Design the ring that closes the rear of a clear diving hull and carries its equipment tray. We need two a year.

Datum: the hull axis and the tube's end face. The acrylic tube is 120 mm outside. Its end is bored to 110 mm for 21 mm, with a 3 mm lead-in opening to 112 mm.

Behind sits a 125 mm cap with a spigot of 89.8 mm, 2 mm long, and six 3.4 mm holes on a 58.5 mm radius at 30°, 90°, 150° and opposite. The cap must come off separately.

The tray's flat end disc meets you 20 mm inside the tube, with M3 threads on a 41 mm radius at 45°, 135°, 220° and 320°. Leads pass through the middle.

Two rail keys, 22 mm high, pass the rim at left and right, 59 mm off the axis, and must set your roll.

Water presses with 0.2 bar outside. Inside pressure stays under 0.15 bar. Two stops on the frame, 0.8 mm behind the cap, keep cap and ring from backing out. The crew pulls the ring out by hand tools.

The ring has to seal twice, on the tube and on the cap, and hold the tray from its dry side. I use acrylic, so that it expands with the tube. It is turned from thick cast tube, milled for the details and annealed.

The 109.7 mm plug carries two grooves with a 105 mm root. A 3 mm O-ring, slightly stretched there, is squeezed by about 16%. A 1.6 mm deep face groove takes a 2 mm ring under the cap.

Threads would craze acrylic, so every screw passes through. Six pockets under the 8 mm lip hold steel nut plates, 6 x 10 mm. At 250 N a screw, each presses with about 5 MPa.

The plug ends in an inner ring with a 74 mm bore, 8 mm long, to which the tray is bolted. The uneven bolt angles let the tray fit one way only.

Rim notches 22.4 mm wide take the keys with 0.2 mm a side. Two shallow notches under the lip take a flat lever.

The part in CadQuery (millimetres):

```python
"""Rear flange. z = 0 is the lip's face under the cap, and z runs into the hull; the tube's end face lies at z = 8. x points to the left key, y up."""

import math
import cadquery as cq

CLEAR = {2: 2.4, 2.5: 2.9, 3: 3.4, 4: 4.5}
CHAMFER = 0.5
RIM_D, FLANGE_BORE, PLUG_D, PLUG_L, PLUG_CHAMFER = 125, 90, 109.7, 20, 1
REAR_LIP = 8
PRY_W, PRY_DEPTH, PRY_R, PRY_CORNER = 12, 2, 56.5, 2                 # two notches under the lip take a flat lever
REAR_PRY = 60
NOTCH_W, NOTCH_Y, NOTCH_CORNER = 22.4, 57.5, 2                       # in the rims of rear flange and cap, for the rails' keys
TRAY_BORE, TRAY_BORE_L = 74, 8                                       # the rear plug ends in an inner ring, on the dry side, to which the tray is bolted
GROOVE_ROOT, GROOVE_W, GROOVES = 105, 4, (4, 11.5)                   # grooves from the lip
FACE_SEAL_BORE, FACE_SEAL_CORD, FACE_GROOVE_W, FACE_GROOVE_DEPTH = 98, 2, 2.8, 1.6
CAP_SCREW_R = 58.5
CAP_SCREW_ANGLES = (30, 90, 150)
NUT_PLATE, NUT_PLAY, NUT_CORNER = (6, 10, 3), 0.1, 2.5               # each lies in a pocket under the lip, whose back wall keeps it from turning
NUT_POCKET_R, NUT_POCKET_W, NUT_POCKET_DEPTH = CAP_SCREW_R - NUT_PLATE[0] / 2 - NUT_PLAY, NUT_PLATE[1] + 2 * NUT_CORNER, NUT_PLATE[2] + 0.3
CAP_TURNS = [a + half for half in (0, 180) for a in CAP_SCREW_ANGLES]
CAP_SCREWS = [(CAP_SCREW_R * math.cos(math.radians(a)), CAP_SCREW_R * math.sin(math.radians(a))) for a in CAP_TURNS]
TRAY_SCREW_R = 41
TRAY_SCREWS = [(TRAY_SCREW_R * math.cos(math.radians(a)), TRAY_SCREW_R * math.sin(math.radians(a))) for a in (45, 135, 220, 320)]


def flange_profile(lip, bore):
    """The lip from z = 0, then the plug with its two seal grooves; bore is that of the plug's end."""
    plug, root, end = PLUG_D / 2, GROOVE_ROOT / 2, lip + PLUG_L
    grooves = [p for z in GROOVES for p in ((plug, lip + z), (root, lip + z), (root, lip + z + GROOVE_W), (plug, lip + z + GROOVE_W))]
    step = [(bore / 2, end - TRAY_BORE_L), (FLANGE_BORE / 2, end - TRAY_BORE_L)] if bore < FLANGE_BORE else []
    return [(FLANGE_BORE / 2, 0), (RIM_D / 2, 0), (RIM_D / 2, lip), (plug, lip), *grooves,
            (plug, end - 2 * PLUG_CHAMFER), (plug - PLUG_CHAMFER, end), (bore / 2 + CHAMFER, end), (bore / 2, end - CHAMFER), *step]


def notches(floor, width, corner, angle, z, height):
    """Two opposite notches in a rim, open outward, extruded from height z."""
    return (
        cq.Workplane("XY", origin=(0, 0, z))
        .rarray(2 * floor + width, 1, 2, 1)
        .rect(width, width)
        .extrude(height)
        .edges("|Z")
        .fillet(corner)
        .rotate((0, 0, 0), (0, 0, 1), angle)
    )


seal_r = (FACE_SEAL_BORE + FACE_SEAL_CORD) / 2
face_groove = (
    cq.Workplane("XY")
    .circle(seal_r + FACE_GROOVE_W / 2)
    .circle(seal_r - FACE_GROOVE_W / 2)
    .extrude(FACE_GROOVE_DEPTH)
)
cap_holes = cq.Workplane("XY").pushPoints(CAP_SCREWS).circle(CLEAR[3] / 2).extrude(REAR_LIP)
tray_holes = (
    cq.Workplane("XY", origin=(0, 0, REAR_LIP + PLUG_L))
    .pushPoints(TRAY_SCREWS)
    .circle(CLEAR[3] / 2)
    .extrude(-TRAY_BORE_L)
)

flange = (
    cq.Workplane("XZ")
    .polyline(flange_profile(REAR_LIP, TRAY_BORE))
    .close()
    .revolve(360, (0, 0, 0), (0, 1, 0))
    .cut(face_groove)
    .cut(notches(NOTCH_Y, NOTCH_W, NOTCH_CORNER, 0, 0, REAR_LIP))
    .cut(notches(PRY_R, PRY_W, PRY_CORNER, REAR_PRY, REAR_LIP, -PRY_DEPTH))
)
for angle in CAP_SCREW_ANGLES:
    flange = flange.cut(notches(NUT_POCKET_R, NUT_POCKET_W, NUT_CORNER, angle, REAR_LIP, -NUT_POCKET_DEPTH))

result = flange.cut(cap_holes).cut(tray_holes)
```
